In a drying oven, a 180 mm fan wheel turns at 1350 rpm, clockwise from above, in moist air of up to 200 °C; design the upright wall that gathers its air and sends it forward. From the wheel's axis, the chamber's slotted front plate is 111 mm ahead, with slots out to 244 mm each side, the back wall 138 mm behind and the side walls 300 mm away; the part stands on a deck 117.5 mm below the roof, where four nuts reach a radius of 102 mm. Two 6 mm probes, 150 and 182 mm to the left and 95 mm ahead, must hang in the delivered air, and up to 10 m³/h must reach a 35.6 mm bore pipe in the back wall, 220 mm to the left, without a 12 mm finger reaching the wheel; we need 600 a year.

The wall must turn the air forward, spread it over the slots and bleed a little to the pipe. One strip of 1 mm stainless steel 304 does this, laser-cut, bent and welded to the deck; it needs no paint in hot vapour.

The curved part has an inside radius of 118 mm, and its centre lies about 10 mm right of the axis and 9 mm behind it. The gap to the wheel therefore grows in the direction of rotation, from 15.6 mm at the cut-off to 41 mm at the right, as more air joins. The cut-off also stays clear of the deck's nuts.

Two straight wings run out to 261 mm each side, past the last slots. The wall fills the full 117.5 mm, so air can't spill over it.

Five slots of 40 x 8 mm in the left wing feed the pipe. They stop a 12 mm finger, and their 1530 mm² exceeds the pipe's 995 mm², so they don't throttle it.

CAD program (build123d, mm):

```python
"""Scroll. Right wing, volute, cut-off and left wing, about the wheel's axis."""

import math
from build123d import *

UP = (0, 0, 1)
SIDES = (1, -1)
BASE_Z = 100
DECK_Z = 1195
MID_Z = (BASE_Z + DECK_Z) / 2
INOX = 1.0
ROOM_H = 900
ROOF_Z = MID_Z + ROOM_H / 2
FAN_DECK_Z = 980
AIR_SLOT = (40, 8)
AIR_PITCH = (15, 46)
BLEED_SLOTS = 5
SCROLL_R, SCROLL_OFFSET, SCROLL_START, SCROLL_ARC = 118, (10, 9), 40, 165
SCROLL_WINGS, CUT_OFF = (250, 170), (6, (-98, 5))  # right and left wing; the cut-off's straight and bend


def polar(r, angle):
    return Vector(r, 0).rotate(Axis.Z, angle)


def strip(start, heading, steps, t):
    """The section of a bent strip along its middle line: a step is a straight length, or (angle to the left, inside radius)."""
    at, edges = Vector(start), []
    edges.append(Edge.make_line(at + polar(t / 2, heading + 90), at - polar(t / 2, heading + 90)))
    for step in steps:
        if isinstance(step, tuple):
            angle, r = step
            spoke = heading - math.copysign(90, angle)
            centre = at - polar(r + t / 2, spoke)
            edges += [Edge.make_three_point_arc(*[centre + polar(q, spoke + angle * k / 2) for k in range(3)]) for q in (r, r + t)]
            at, heading = centre + polar(r + t / 2, spoke + angle), heading + angle
        else:
            edges += [Edge.make_line(p, p + polar(step, heading)) for p in (at + polar(s * t / 2, heading + 90) for s in SIDES)]
            at += polar(step, heading)
    edges.append(Edge.make_line(at + polar(t / 2, heading + 90), at - polar(t / 2, heading + 90)))
    return Face(Wire.combine(edges, 1e-5)[0])


right, left = SCROLL_WINGS
with BuildPart() as scroll:
    start = Vector(SCROLL_OFFSET) + polar(SCROLL_R, SCROLL_START) + polar(right, SCROLL_START - 90)
    extrude(strip(start, SCROLL_START + 90, [right, (SCROLL_ARC, SCROLL_R), *CUT_OFF, left], INOX), ROOF_Z - FAN_DECK_Z, UP)
    wing = scroll.faces().filter_by(GeomType.PLANE).filter_by(lambda f: f.center().X < 0).sort_by(SortBy.AREA)[-1]
    with BuildSketch(Plane(wing.center(), UP, wing.normal_at())), GridLocations(0, AIR_PITCH[0], 1, BLEED_SLOTS):
        SlotOverall(*AIR_SLOT)
    extrude(amount=-INOX, mode=Mode.SUBTRACT)

result = scroll.part
```
